- One of 18 free rollers on the rim of an omni wheel. It grips the floor in the driving direction and rolls freely across it.
- Datum: the roller's own axis, at mid-length. The wheel's axle is 42.5 mm away and square to it; the rim's radius is 52 mm.
- It is carried by a brass sleeve, 5 mm outside and 21 long, that turns on a fixed pin. The roller must not creep on it.
- Room: a slot 21.4 mm wide, whose floor is 10.2 mm from the axis.
- Load: 25 N standing, 720 N when the robot drops off a kerb.
- Concrete and gravel, with oil and diesel.
- 7,200 a year, 72 to a robot.

Oil and diesel rule out natural rubber, which swells, so the tyre is nitrile. At 7,200 a year a mould pays. The rubber is moulded and bonded straight onto the sleeve, so no separate fit can creep.

The profile comes from the rim. For the wheel to run round, the crown must follow the 52 mm radius: 19 mm across in the middle, falling to 17.25 mm at the ends. A plain cylinder would bump on its corners. The middle is also the widest place, so the mould can part there.

The rubber is 19 mm long. The sleeve stands 1 mm out at each end and touches the slot's sides first, so the rubber doesn't rub there. Below, 0.7 mm stays free to the slot's floor. Rubber 7 mm thick in the middle gives a cushion for the kerb. The 1 mm edge rounding keeps the ends from tearing on gravel.

The model, in build123d:

```python
"""Roller. Its crown follows the wheel's rim."""

import math
from build123d import *

WHEEL_R = 52
ROLLER_D, ROLLER_L, ROLLER_EDGE = 19, 19, 1
ROLLER_AT = WHEEL_R - ROLLER_D / 2
SLEEVE_D = 5

end = math.sqrt(WHEEL_R**2 - (ROLLER_L / 2) ** 2) - ROLLER_AT
with BuildPart() as roller:
    with BuildSketch(Plane.XZ) as section:
        with BuildLine():
            Polyline((end, -ROLLER_L / 2), (SLEEVE_D / 2, -ROLLER_L / 2), (SLEEVE_D / 2, ROLLER_L / 2), (end, ROLLER_L / 2))
            ThreePointArc((end, ROLLER_L / 2), (ROLLER_D / 2, 0), (end, -ROLLER_L / 2))
        make_face()
        fillet(section.vertices().group_by(Axis.X)[-1], ROLLER_EDGE)
    revolve(axis=Axis.Z)

result = roller.part
```
